Each robot on our laboratory line travels on a low rail in front of the benches, and its cables follow in an energy chain behind the rail. Please design what the chain lies and rolls on.

Measure from the chain's fixed end: x along the rail, y from the chain's middle toward the benches. The chain is 26 mm wide and 15 mm high. Its end bracket reaches back to x = -33 and has holes for M4 screws at x = -25 and -11. The rolling bend gets as far as x = 775.

Underneath is the stand's 6 mm aluminium top, which may be drilled and tapped. It is flat as far as y = 8 and rounds down from there to the bench front. The rail's side stands at y = -27. The bench front is at y = 23 and has an open window there, which the chain must not enter. Buffer drips on this spot and it is wiped with 70% ethanol. We need 60 a year.

The chain needs a smooth floor for its whole roll and a guard on the bench side.

- **Material:** 1.5 mm stainless steel 304, left bare. The chain rubs on it at every move, and a coating would wear through where buffer and ethanol lie.
- **Process:** laser cut, with one bend. At 60 a year that needs no tooling of its own.
- **Length:** the floor runs from x = -40 to 800. That takes in the bracket at one end and leaves 25 mm beyond the bend at the other.
- **Wall:** 14 mm high, about 4 mm beside the chain. Without it the strand could wander into the bench's window. The rail already closes the other side, so no second wall is needed. On the bench side the trough overhangs the stand's flat by 11 mm, but the chain's middle stays over the flat even when the chain touches the wall.
- **Screws:** two M4 screws hold the trough at y = -19. Their heads end 2 mm short of the chain, so it lies flat. The bracket's two screws pass through the floor into the stand and hold that end as well.

The part in build123d (millimetres):

```python
"""Chain trough."""

from build123d import *

SHEET = 1.5
CHAIN_TAB = (33, 3)
CHAIN_HOLES = (-25, -11)
TROUGH = ((-40, 800), (-26, 18), 14)
TROUGH_SCREW_U = (20, 760)
Z = Vector(0, 0, 1)
CUT = Mode.SUBTRACT
CLEAR = {3: 3.4, 4: 4.5, 5: 5.5, 6: 6.6}


def fold(plane, middle_line, t, width, r=None):
    """Sheet bent along its middle line, to an inside radius of one thickness unless r is given."""
    with BuildSketch(plane) as section:
        with BuildLine():
            FilletPolyline(*middle_line, radius=(r or t) + t / 2)
        trace(line_width=t)
    extrude(section.sketch, width / 2, dir=plane.z_dir, both=True)


def holes(places, along, d, depth, **kind):
    return [dict(at=tuple(at), along=tuple(along), d=d, depth=depth, **kind) for at in places]


def passing(places, along, m, depth, **kind):
    return holes(places, along, CLEAR[m], depth + 3, **kind)


def drill(table):
    """Cuts a table of holes; depth reaches to the drill's point, threads are plain."""
    tools = []
    for h in table:
        r = h.get("ream", h["d"]) / 2
        wall = [(r, h["depth"] - 0.6 * r), (0, h["depth"])]
        if "tap" in h:
            mouth = [(h["tap"] / 2, 0), (h["tap"] / 2, h["tap_depth"]), (r, h["tap_depth"])]
        elif "countersink" in h:
            mouth = [(h["countersink"] / 2, 0), (r, h["countersink"] / 2 - r)]
        elif "counterbore" in h:
            mouth = [(h["counterbore"][0] / 2, 0), (h["counterbore"][0] / 2, h["counterbore"][1]), (r, h["counterbore"][1])]
        else:
            mouth = [(r, 0)]
        half = Face(Wire.make_polygon([(a, 0, b) for a, b in [(0, 0), *mouth, *wall]]))
        tools.append(Solid.revolve(half, 360, Axis.Z).moved(Location(Plane(h["at"], z_dir=h["along"]))))
    add(tools, mode=CUT)


CHAIN_SCREWS = passing([(u, 0, CHAIN_TAB[1]) for u in CHAIN_HOLES], -Z, 4, CHAIN_TAB[1])
TROUGH_SCREWS = passing([(u, TROUGH[1][0] + 7, SHEET) for u in TROUGH_SCREW_U], -Z, 4, SHEET)

u, (v0, v1), wall = TROUGH
with BuildPart() as part:
    fold(Plane.YZ.offset(sum(u) / 2), [(v0, SHEET / 2), (v1, SHEET / 2), (v1, wall)], SHEET, u[1] - u[0])
    drill(TROUGH_SCREWS + CHAIN_SCREWS)

result = part.part
```
